Two joints of a robot arm, elbow and forearm roll, are driven by 3 mm pitch HTD belts, 6 mm wide. This part puts the belt's torque into the reducer's hollow input shaft and is the same at both. Datum: the shaft's shoulder.

- Shaft: 25 mm, 13 mm long from a 28 mm shoulder. Key 3 mm wide and 10 mm long, starting 1 mm from the shoulder, its top 13.7 mm from the axis.
- Belt's middle: 9.25 mm from the shoulder.
- Ratio: 1:1 to a 40-tooth pulley at the elbow, 1.6:1 to a 25-tooth one at the roll.
- The endless belt slides on from the shaft's free end; the other pulley keeps it from running off that way.
- Torque up to 1.3 N m, 3,750 rpm, both directions; must not creep along the shaft.
- Room: 43 mm across, 15 mm from the shoulder.
- 400 a year.

Both ratios give 40 teeth, so the pitch diameter is 38.2 mm and the belt pulls with 1.3 / 0.0191 = 68 N. That is light work for 6061, which also keeps the spinning mass low. The blank is turned, then the tooth grooves and keyway are cut.

The teeth are 7.5 mm wide for the 6 mm belt. There is one flange, 41 mm across, on the shoulder's side; the free side stays open so that the belt can slide on.

Between flange and shoulder lies a hub 4.5 mm long and 37 mm across. It brings the belt's middle to 9.25 mm and makes the part 13 mm long, the full length of the shaft.

The key carries the torque. Its way runs right through, 0.2 mm above the key, with 3.6 mm of metal left under the tooth grooves. An M3 set screw in the hub bears on the key and only keeps the pulley against the shoulder.

The model, in build123d:

```python
"""Small gear pulley."""

import math
from collections import namedtuple
from build123d import *

KEY = {8: (3, 1.8), 11: (4, 2.5), 14: (5, 3), 25: (3, 1.8), 30: (3, 1.8)}  # DIN 6885 A, by shaft: width and depth of its seat; the 8 mm motor shafts and the hollow shafts come with a 3 mm key
KEY_ROOM = 0.2
KEY_COVER = 3
Hollow = namedtuple("Hollow", "od ring_h ring_pcd ring_screw pilot hub hub_h hub_pcd hub_screw hub_holes spigot dowel shaft bore reach step key grams")
ELBOW_GEAR = Hollow(80, 19, 73, 3, 50, 64, 8, 52, 4, 8, 36, 4, 25, 19, 18, 5, 10, 660)
Belt = namedtuple("Belt", "pitch pitch_line groove groove_depth face width back flange rim")
HTD3 = Belt(3, 0.38, 2.1, 1.2, 7.5, 6, 1.2, 1, 1.8)
Pulley = namedtuple("Pulley", "belt teeth bore hub behind screw screw_z")
SMALL_GEAR_PULLEY = Pulley(HTD3, 40, ELBOW_GEAR.shaft, 4.5, True, 3, -6.5)
SIDES = {"+x": (1, 0, 0), "-x": (-1, 0, 0), "+y": (0, 1, 0), "-y": (0, -1, 0), "+z": (0, 0, 1), "-z": (0, 0, -1)}
CUT = Mode.SUBTRACT


def point(side, level, spot=(0, 0)):
    u, v = spot
    return {"x": (level, u, v), "y": (u, level, v), "z": (u, v, level)}[side[-1]]


def plane(axis, level):
    return {"x": Plane.YZ.offset(level), "y": Plane.XZ.offset(-level), "z": Plane.XY.offset(level)}[axis]


def outline(corners, inset=0):
    """A polygon of (u, v, corner radius), its sides moved inward by inset."""
    spots = [Vector(u, v) for u, v, _ in corners]
    hand = math.copysign(1, sum(a.cross(b).Z for a, b in zip(spots, spots[1:] + spots[:1])))
    bends = []
    for before, here, after, (*_, r) in zip(spots[-1:] + spots, spots, spots[1:] + spots[:1], corners):
        a, b = (here - before).normalized(), (after - here).normalized()
        turn = math.atan2(a.cross(b).Z, a.dot(b))
        inner = (b - a).normalized()
        move = inset * math.copysign(1, turn * hand)
        here, r = here + inner * move / math.cos(turn / 2), r and max(r - move, 0.5)
        reach = r * math.tan(abs(turn) / 2)
        bends.append((here - a * reach, here + inner * (r / math.cos(turn / 2) - r), here + b * reach))
    edges = []
    for (start, middle, end), (following, *_) in zip(bends, bends[1:] + bends[:1]):
        if (end - start).length > 1e-6:
            edges.append(Edge.make_three_point_arc(start, middle, end))
        if (following - end).length > 1e-6:
            edges.append(Edge.make_line(end, following))
    face = Face(Wire(edges))
    return face if face.normal_at().Z > 0 else -face


def oblong(u0, u1, v0, v1, r=0):
    return outline([(u0, v0, r), (u1, v0, r), (u1, v1, r), (u0, v1, r)])


def discs(spots, d):
    with BuildSketch(mode=Mode.PRIVATE) as sketch:
        with Locations(*spots):
            Circle(d / 2)
    return sketch.sketch


def slab(sketch, axis, start, end, taper=0, mode=Mode.ADD):
    """Extrudes a sketch along an axis from one level to another; with taper it narrows on the way."""
    way = Vector(SIDES["+" + axis]) * math.copysign(1, end - start)
    solids = extrude((plane(axis, start) * sketch).faces(), abs(end - start), dir=way, mode=Mode.PRIVATE).solids()
    if taper:
        neutral = Plane(point(axis, start), z_dir=way)
        solids = [s.draft([f for f in s.faces() if abs(f.normal_at().dot(way)) < 0.5], neutral, taper) for s in solids]
    add(solids, mode=mode)


def turned(profile, mode=Mode.ADD):
    """Revolves a profile of (radius, z) about z."""
    return revolve(Plane.XZ * outline([(r, z, 0) for r, z in profile]), Axis.Z, mode=mode)


def body_of(outside, inside=None):
    inside = inside or [(0, outside[0][1]), (0, outside[-1][1])]
    turned([(d / 2, z) for d, z in outside + inside[::-1]])


def key_top(d):
    width, depth = KEY[d]
    return d / 2 + width - depth


def keyway(d, start, end):
    """In a hub, toward +x."""
    slab(oblong(0, key_top(d) + KEY_ROOM, -KEY[d][0] / 2, KEY[d][0] / 2), "z", start, end, mode=CUT)


def hub_d(bore):
    return bore + 2 * (KEY[bore][0] + KEY_COVER)


def pulley_d(pulley):
    return pulley.teeth * pulley.belt.pitch / math.pi - 2 * pulley.belt.pitch_line


def pulley_profile(pulley):
    """z = 0 is the middle of the teeth. The two pulleys of a belt have their flanges on opposite sides."""
    belt, bore = pulley.belt, pulley.bore
    d, hub, half = pulley_d(pulley), hub_d(bore), belt.face / 2
    outside = [(d + 2 * belt.rim, -half - belt.flange), (d + 2 * belt.rim, -half), (d, -half), (d, half)]
    if pulley.behind:
        outside = [(hub, -half - belt.flange - pulley.hub), (hub, -half - belt.flange), *outside]
    else:
        outside += [(hub, half), (hub, half + pulley.hub)]
    low, high = outside[0][1], outside[-1][1]
    return outside, [(bore + 0.6, low), (bore, low + 0.3), (bore, high - 0.3), (bore + 0.6, high)]


def groove_centre(pulley):
    """The radius at which the round bottom of a tooth groove is centred."""
    return pulley_d(pulley) / 2 - pulley.belt.groove_depth + pulley.belt.groove / 2


pulley = SMALL_GEAR_PULLEY

belt, (outside, inside) = pulley.belt, pulley_profile(pulley)
with BuildPart() as wheel:
    body_of(outside, inside)
    with BuildSketch(Plane.XY.offset(-belt.face / 2)):
        with PolarLocations(groove_centre(pulley) + 1, pulley.teeth):
            SlotCenterToCenter(2, belt.groove)
    extrude(amount=belt.face, mode=CUT)
    keyway(pulley.bore, outside[0][1], outside[-1][1])
    slab(discs([(0, pulley.screw_z)], pulley.screw), "x", 0, pulley_d(pulley), mode=CUT)

result = wheel.part
```
